- Holds the two plain bushes on which a lifting arm swings through 15 degrees, slowly, in dusty air.
- Datum: inner face of a 5 mm side plate, z outward.
- The plate has a 20 mm reamed hole and four M4 threads on a 32 mm circle.
- Outside the plate, a cover and a bar reach to z 10.5, with a 21 mm hole.
- The arm's inner face turns at z 13.6.
- Bushes: 12 bore, 14 outside, 6 long, with a flange 20 across and 1 thick.
- Load: up to 200 N across the axis, acting at z 16.
- On the inside, a bracket leaves 52 mm of width.
- Two are needed a year.

The arm hangs outside the plate, so the bushes must sit as far apart and as far out as the room allows. I make a flanged sleeve, 16 mm long in all, with a bush pressed into each end. Their middles are 10 mm apart. The load of 200 N at z 16 puts 200 x 16.5 / 10 = 330 N on the outer bush, or 330 / (12 x 6) = 4.6 MPa, which a polymer bush carries.

The spigot ends at z 12.5. With the bush's 1 mm flange that leaves 0.1 mm to the arm, so the flange takes side thrust.

The flange is 44 mm across and 3.5 mm thick, enough to sink the M4 heads. Around the 14 mm bore the spigot keeps a 3 mm wall.

It is turned from 6061. Spigot, flange and bore are cut in one chucking, so the bushes run true to the plate.

The model, in CadQuery:

```python
"""Pivot housing."""

import cadquery as cq

CLEAR = {3: 3.4, 4: 4.5, 5: 5.5, 6: 6.6, 8: 8.4}
SINK = {3: 6.72, 4: 8.96, 5: 11.2, 6: 13.44}  # ISO 10642 heads
SLIP = 0.04
BUSH_D = 14
BARREL_D, BARREL_L, BARREL_FLANGE_D, BARREL_FLANGE_T, BARREL_SCREWS_PCD = 20, 12.5, 44, 3.5, 32  # the pivot housing
BUSH_CHAMFER = 0.3

BARREL_PROFILE = [
    (BUSH_D / 2, BUSH_CHAMFER - BARREL_FLANGE_T),
    (BUSH_D / 2 + BUSH_CHAMFER, -BARREL_FLANGE_T),
    (BARREL_FLANGE_D / 2, -BARREL_FLANGE_T),
    (BARREL_FLANGE_D / 2, 0),
    ((BARREL_D - SLIP) / 2, 0),
    ((BARREL_D - SLIP) / 2, BARREL_L - 0.5),
    (BARREL_D / 2 - 0.5, BARREL_L),
    (BUSH_D / 2 + BUSH_CHAMFER, BARREL_L),
    (BUSH_D / 2, BARREL_L - BUSH_CHAMFER),
]

# a flanged bush in each end takes the arm's tilt and thrust
result = (
    cq.Workplane("XZ")
    .polyline(BARREL_PROFILE)
    .close()
    .revolve(360, (0, 0, 0), (0, 1, 0))
    .faces("<Z")
    .workplane(origin=(0, 0, -BARREL_FLANGE_T))
    .polarArray(BARREL_SCREWS_PCD / 2, 45, 360, 4)
    .cskHole(CLEAR[4], SINK[4], 90)
)
```
